Four crossbars hold together the battery bay under a drone: two hang from the hub and two lie on the bay's tray. From a bar's middle, M4 screws pass vertically at 55.5 mm to each side, where the upper bars also meet hangers with 6.9 mm pilots, 2 mm long; 2 mm side panels close on both ends at 74 mm with one M3 screw each, and other 2 mm plates lie against the long faces with M3 screws at 40 and 62 mm. All panel screws enter 6 mm; those at the ends sit 5 mm from the side panels' edges, with which the bars should be flush; each end carries up to 150 N, and the yearly need is 600.

Panel screws 5 mm from a flush edge point to a 10 mm square bar. It is sawn from 6061 stock to 148 mm, then drilled and tapped in a jig.

All four places get the same bar. The M3 holes at 40 and 62 mm are tapped right through, so a plate can go on either long face. The 7 mm seats for the hanger pilots, 2.5 mm deep, are simply unused on the tray.

The worst section is at a seat, 18.5 mm from the end: 150 N x 18.5 mm = 2.8 N m on about 65 mm³, or 43 MPa. That is low for 6061, so the bar's size follows from the screws.

The end holes are drilled 8 mm deep for 7 mm of thread, and stop 2.5 mm short of the cross hole at 62 mm.

The model, in build123d:

```python
"""Bay beam."""

import math
from build123d import *

CLEAR = {2.5: 2.9, 3: 3.4, 4: 4.5, 5: 5.5, 6: 6.6}  # clearance holes
PITCH = {2.5: 0.45, 3: 0.5, 4: 0.7, 5: 0.8, 6: 1.0}
BLOCK_SCREWS = [(r, v) for r in (103, 143) for v in (-18.5, 18.5)]
BAY_X = 74
BEAM = 10
BEAM_FACE_X = 62
BEAM_INNER_X = 40
HANGER_PILOT = (7, 2)
UP = (0, 0, 1)
BACK = (0, 1, 0)
SIDES = (-1, 1)


def polar(r, degrees):
    return r * math.cos(math.radians(degrees)), r * math.sin(math.radians(degrees))


def turned(x, y, degrees):
    c, s = polar(1, degrees)
    return x * c - y * s, x * s + y * c


HANGER_X, BEAM_Y = turned(*BLOCK_SCREWS[-1], 60)  # the bay hangs from four of the root blocks' screw holes


def at(x, y, z, way=UP, x_way=None):
    """A place whose z points that way."""
    return Location(Plane(origin=(x, y, z), z_dir=way, x_dir=x_way))


def drilling(d, depth, places):
    """Flat-bottomed holes, each sunk against its place's z."""
    return [place * Solid.make_cylinder(d / 2, depth, Plane.XY.offset(-depth)) for place in places]


def tapping(d, grip, places):
    """Blind tapped holes for screws that go in so far: the thread runs on, and the tap drill further."""
    thread = grip + 2 * PITCH[d]
    return drilling(d, thread, places) + drilling(d - PITCH[d], thread + 2 * PITCH[d], places)


def spots(points, z, way=UP):
    return [at(x, y, z, way) for x, y in points]


def revolved(points):
    """A turned body from (radius, z) corners."""
    with BuildPart() as body:
        with BuildSketch(Plane.XZ):
            Polygon(*points, align=None)
        revolve(axis=Axis.Z)
    return body.part


BEAM_BOLTS = spots([(side * HANGER_X, 0) for side in SIDES], BEAM / 2)
BEAM_FACES = [at(side * x, BEAM / 2, 0, BACK) for side in SIDES for x in (BEAM_FACE_X, BEAM_INNER_X)]
BEAM_ENDS = [at(side * BAY_X, 0, 0, (side, 0, 0)) for side in SIDES]

with BuildPart() as beam:
    Box(2 * BAY_X, BEAM, BEAM)
    r, deep = HANGER_PILOT[0] / 2, HANGER_PILOT[1] + 0.5  # the pilot's seat ends in the drill's point
    seat = revolved([(0, 0), (r, 0), (r, -deep), (0, -deep - r * math.tan(math.radians(20)))])
    add(drilling(CLEAR[4], BEAM, BEAM_BOLTS) + [place * seat for place in BEAM_BOLTS], mode=Mode.SUBTRACT)
    add(drilling(3, BEAM, BEAM_FACES) + tapping(3, 6, BEAM_ENDS), mode=Mode.SUBTRACT)

result = beam.part
```
